All hand controls of our outdoor robot sit on one panel at the tail. It lies in a pocket of 140 x 85, corners 5, on a soft gasket. Measure from its middle, u right, v up.

Fixed places: M3 screws at (±28, −34) and (±62, 35); a charge display, 25.4 x 10.2, at (26, 8); 3 mm lamps at u 45, v 5, 11.5 and 18; pressed-in standoffs, 4.2 across, at (13, 18), (57, 18) and (57, 5).

Yours to place: stop button (M16, head 26, 24 high), buzzer (M16, bezel 20, 8 high), start button (M19, bezel 22), three fuse holders (M12, 15 across, 12 high), a toggle (M6) and an XLR socket (hole 24, flange 26 x 31, M3 screws at (−9.5, 12) and (9.5, −12) from its middle). Gloved hands must find the stop without catching its neighbours. Rain gets in there. 100 a year.

Since the display and lamps fill the upper right, the controls fall into two rows, at v = 11 and about v = −16. The stop takes the lower left corner at (−52, −16), 4.5 clear of the nearest fuse holder and 4 of the buzzer, and stands at least 12 higher than both. Start is at (19, −16), well away from the stop, and its bezel is 6 from the XLR flange. The toggle stands between start and the lower fuse holder.

The panel is flat 5052 sheet, 1.9 thick, laser-cut in one go with all its holes, then deburred. At 137 x 82 it has 1.5 of room all round in the pocket. Threaded controls get 0.2 over their thread (16.2, 19.2, 12.2, 6.2), so they go in easily and have little play. The display's window is 0.8 larger than the display, and the lamps' holes are 3.4.

The model, in CadQuery:

```python
"""Rear panel."""

import cadquery as cq

POCKET_W = 140
POCKET_H = 85
POCKET_R = 5
CLEAR = {3: 3.4, 4: 4.5, 5: 5.5, 6: 6.6}
PANEL_W, PANEL_H, PANEL_T = POCKET_W - 3, POCKET_H - 3, 1.9
UPPER_ROW, LOWER_ROW = 11, -16
BUZZER_AT, STOP_AT, TOGGLE_AT, START_AT, XLR_AT = (-52, UPPER_ROW), (-52, LOWER_ROW), (-6, LOWER_ROW), (19, LOWER_ROW), (49, LOWER_ROW - 1)
FUSES_AT = [(-27, UPPER_ROW), (-6, UPPER_ROW), (-27, LOWER_ROW)]
BAR_AT, BAR_W, BAR_H = (26, 8), 25.4, 10.2
LAMPS_AT = [(45, 5 + 6.5 * k) for k in range(3)]
DISPLAY_POSTS = [(13, 18), (57, 18), (57, 5)]
PANEL_SCREWS = [(-28, -34), (28, -34), (-62, 35), (62, 35)]
XLR_HOLES = [(-9.5, 12), (9.5, -12)]
XLR_SCREWS = [(XLR_AT[0] + u, XLR_AT[1] + v) for u, v in XLR_HOLES]
STANDOFF_D = 4.2
PANEL_HOLES = [([BUZZER_AT, STOP_AT], 16.2), (FUSES_AT, 12.2), ([TOGGLE_AT], 6.2), ([START_AT], 19.2), ([XLR_AT], 24), (LAMPS_AT, 3.4), (PANEL_SCREWS + XLR_SCREWS, CLEAR[3]), (DISPLAY_POSTS, STANDOFF_D)]

panel = (
    cq.Workplane("XY")
    .box(PANEL_W, PANEL_H, PANEL_T, centered=(True, True, False))
    .edges("|Z")
    .fillet(POCKET_R)
)
for places, d in PANEL_HOLES:
    panel = panel.faces(">Z").workplane(origin=(0, 0, 0)).pushPoints(places).hole(d)

bar_window = (
    cq.Workplane("XY")
    .center(*BAR_AT)
    .box(BAR_W + 0.8, BAR_H + 0.8, PANEL_T, centered=(True, True, False))
    .edges("|Z")
    .fillet(0.5)
)

result = panel.cut(bar_window)
```
